One motor drives two conveyor belts, one on a fixed rail and one on a rail that is shifted by hand to suit the carrier's width. This part takes the drive across.

Requirements, measured from the free end face of the fixed rail's pulley:
- That pulley has a 6.35 mm bore. The motor's shaft fills it up to 14.5 mm from this face, and an M3 set screw sits 6 mm inside the face.
- The pulley on the shifted rail must be driven in every position. It occupies 30.5 to 66.5 mm at the narrowest setting and 135.5 to 171.5 mm at the widest.
- It has to slide along freely while the width is set.
- Torque is at most 0.3 N m.
- A screw feeder stands 175 mm away.
- 600 a year, no lubrication.

Torque must pass at any point over more than 100 mm of shift. A round shaft would need a long keyway; drawn hexagon bar drives along its whole length as it comes. I saw it from 303 stainless, which needs no coating on its sliding faces.

Eight millimetres across flats is enough to leave a shoulder round the 6.35 mm bore. Strength isn't in question: 0.3 N m puts 6 MPa of shear into the stub.

The hexagon is 173 mm long, 1.5 past the pulley at the widest setting and 2 short of the feeder. The stub is turned to 6.33 and is 13 long, so it stops 1.5 mm before the motor's shaft. A flat, about half a millimetre deep, runs from its tip to 2 mm before the shoulder and takes the set screw. The screw's burr then can't jam the stub in the bore.

CAD program (FreeCAD, mm):

```python
"""Drive shaft."""

import math

import FreeCAD as App
import Part
from FreeCAD import Vector

LEAD_IN = 0.5
RUN = 0.04

SHAFT_FLAT = 0.5
SMALL_SHAFT = 6.35
SHAFT_AF = 8
SHAFT_END = 13
SHAFT_L = 186


def box(x, y, z):
    """A block between two values on each axis."""
    return Part.makeBox(x[1] - x[0], y[1] - y[0], z[1] - z[0], Vector(x[0], y[0], z[0]))


def hexagon(across_flats):
    radius = across_flats / 2 / math.cos(math.radians(30))
    corners = [
        Vector(radius * math.cos(math.radians(a)), radius * math.sin(math.radians(a)), 0)
        for a in range(0, 360, 60)
    ]
    return Part.Face(Part.makePolygon(corners + corners[:1]))


end = SMALL_SHAFT - RUN / 2
journal = Part.makeCylinder(end / 2, SHAFT_END, Vector(0, 0, -SHAFT_END))
tip = [e for e in journal.Edges if abs(e.CenterOfMass.z + SHAFT_END) < 1e-3]
journal = journal.makeChamfer(LEAD_IN, tip)

shaft = journal.fuse(hexagon(SHAFT_AF).extrude(Vector(0, 0, SHAFT_L - SHAFT_END))).removeSplitter()
shaft = shaft.cut(box((-end / 2, end / 2), (SMALL_SHAFT / 2 - SHAFT_FLAT, end), (-SHAFT_END, -2)))

result = shaft
Part.show(result)
```
